A 400 W servo motor hangs shaft-up inside a robot's base and drives the vertical axis by a belt. Design the plate that holds it and lets a fitter tension the belt.

Take x from the vertical axis, forward positive. The motor's axis is at x −57. Its flange is 60 mm square, with a 50 mm pilot 2.5 mm high and four M4 clearance holes on 70 mm; the flange is 6 mm thick and the motor weighs 1.2 kg. Above the plate is a steel carrier with M5 threads at x −90 and −78, y ±39. Level with the plate stand the heads of the carrier's own screws, back to x −22.25 at y ±35, earth terminals behind the motor, forward to x −97.5 within y ±24, and the flange of the connector box, which is fitted last and closes the base's opening at x −102. The motor must slide 2 mm either way along x. At peak the belt pulls with about 85 N. A hex key reaches in only from behind and below, and the base's opening there is 104 mm wide. Dry inside; 400 a year.

The fitter can only reach the rear, so all four clamping screws sit there, beside the motor. One slot on each side takes two M5 screws 12 mm apart. It is 5.5 mm wide with end centres 16 mm apart, which gives the 2 mm of travel each way.

A flat plate does this, so I laser it from 4 mm S235, tumble it and zinc plate it. It is 92 mm wide, which passes the opening. Steel lets the motor's M4 screws thread straight into the plate: 10 mm screws through the 6 mm flange end flush with the top, clear of the carrier. The 50.3 mm hole locates the motor's pilot. Between the slotted ears the rear edge is cut back to x −88, just behind the motor. Slid 2 mm back, it stays 7.5 mm from the earth terminals, and the ears, which end at x −99, stay 1 mm from the box's flange. The front edge is at x −25; slid 2 mm forward, it stays 0.75 mm from the heads of the carrier's screws.

CAD program (FreeCAD, mm):

```python
"""J1 motor plate."""

import FreeCAD as App
import Part
from FreeCAD import Vector
from math import cos, radians, sin

X, Y, Z = Vector(1, 0, 0), Vector(0, 1, 0), Vector(0, 0, 1)
CLEARANCE = {3: 3.4, 4: 4.5, 5: 5.5, 6: 6.6}


def polar(r, angle):
    return r * cos(radians(angle)), r * sin(radians(angle))


def circle(pcd, count, phase=0):
    return [polar(pcd / 2, phase + 360 * k / count) for k in range(count)]


def both_v(points):
    return [*points, *[(u, -v) for u, v in reversed(points) if v]]


BELT_PITCH = 3
BELT_LENGTH, PULLEY_TEETH = 264, 50
MOTOR_PILOT, MOTOR_PCD, MOTOR_SCREWS, MOTOR_THREAD = 50, 70, 4, 4

J1_PLATE_THICK, J1_PLATE_REAR, J1_PLATE_HALF, SLOT_TRAVEL = 4, -99, 46, 4
J1_PLATE = both_v([(-25, J1_PLATE_HALF), (J1_PLATE_REAR, J1_PLATE_HALF), (J1_PLATE_REAR, 32), (-88, 32)])
# Both pulleys have the same number of teeth
J1_MOTOR = Vector(-(BELT_LENGTH - PULLEY_TEETH * BELT_PITCH) / 2, 0, 0)
rear, front, bolt_y = -90, -78, 39


def slot(centre, separation, d):
    """A slot through the plate, along X."""
    a, r = X * (separation / 2), d / 2
    p1, p2 = centre - a - Y * r, centre + a - Y * r
    p3, p4 = centre + a + Y * r, centre - a + Y * r
    wire = Part.Wire([
        Part.LineSegment(p1, p2).toShape(),
        Part.Arc(p2, centre + a + X * r, p3).toShape(),
        Part.LineSegment(p3, p4).toShape(),
        Part.Arc(p4, centre - a - X * r, p1).toShape(),
    ])
    return Part.Face(wire).extrude(Z * J1_PLATE_THICK)


corners = [Vector(x, y, 0) for x, y in J1_PLATE]
plate = Part.Face(Part.makePolygon(corners + corners[:1])).extrude(Z * J1_PLATE_THICK)
plate = plate.makeFillet(2, [e for e in plate.Edges if e.BoundBox.ZLength > J1_PLATE_THICK / 2])

cuts = [Part.makeCylinder(MOTOR_PILOT / 2 + 0.15, J1_PLATE_THICK, J1_MOTOR)]
for s in (1, -1):
    cuts.append(slot(Vector((rear + front) / 2, s * bolt_y, 0), front - rear + SLOT_TRAVEL, CLEARANCE[5]))
for x, y in circle(MOTOR_PCD, MOTOR_SCREWS, 45):
    cuts.append(Part.makeCylinder(MOTOR_THREAD / 2, J1_PLATE_THICK, J1_MOTOR + Vector(x, y, 0)))

for tool in cuts:
    plate = plate.cut(tool)

result = plate.removeSplitter()
Part.show(result)
```
